Each motor pod of a small quadcopter stands on a foot, and 400,000 feet are needed a year. The craft weighs 44 g and lands on hard indoor floors.

- The pod's underside is flat over about 6 mm. On its axis is a 2.4 mm hole through a 1 mm wall.
- The foot is pushed in from below by hand, without glue, and must stay in.
- Inside the pod, motor leads pass over the hole, so nothing may stand more than 1 mm above the wall's inner face.
- The craft's belly, with its cooling slots, is 1.3 mm above the pods' undersides. It must stand at least 2.5 mm off the floor.
- Worst landing: a flat drop from 0.3 m, which is 32 mJ a foot.

The foot needs to be soft for the landing and soft enough to pass through its own hole, so it is silicone, compression moulded in one piece. The barb's undercut strips out of the mould.

The pad is 5.5 mm across, which keeps it on the pod's flat, and 1.7 mm thick. That puts the belly 1.7 + 1.3 = 3 mm above the floor. Its lower edge is rounded by 0.4 mm.

A 2.4 mm stem fills the hole for the 1 mm of wall. Above it, a barb 3.3 mm across leaves a shoulder of 0.45 mm all round. The barb tapers to 1.8 mm at its tip, so it starts in the hole by itself. It is 0.9 mm high and stays below the leads.

Whether the pad takes enough of the 32 mJ is to be tested.

The part in build123d (millimetres):

```python
"""Foot."""

import functools
from build123d import *

WALL = 1
POD_Z = 1.7
FOOT_D, FOOT_STEM_D, FOOT_BARB_D, FOOT_BARB = 5.5, 2.4, 3.3, 0.9


@functools.cache
def make_foot():
    neck = POD_Z + WALL
    with BuildPart() as foot:
        with BuildSketch(Plane.XZ) as profile:
            Polygon((0, 0), (FOOT_D / 2, 0), (FOOT_D / 2, POD_Z), (FOOT_STEM_D / 2, POD_Z), (FOOT_STEM_D / 2, neck), (FOOT_BARB_D / 2, neck), (FOOT_BARB_D / 2, neck + 0.3),
                    (FOOT_STEM_D / 2 - 0.3, neck + FOOT_BARB), (0, neck + FOOT_BARB), align=None)
            fillet(profile.vertices().group_by(Axis.Y)[0].sort_by(Axis.X)[-1], 0.4)
        revolve(axis=Axis.Z)
    return foot.part


result = make_foot()
```
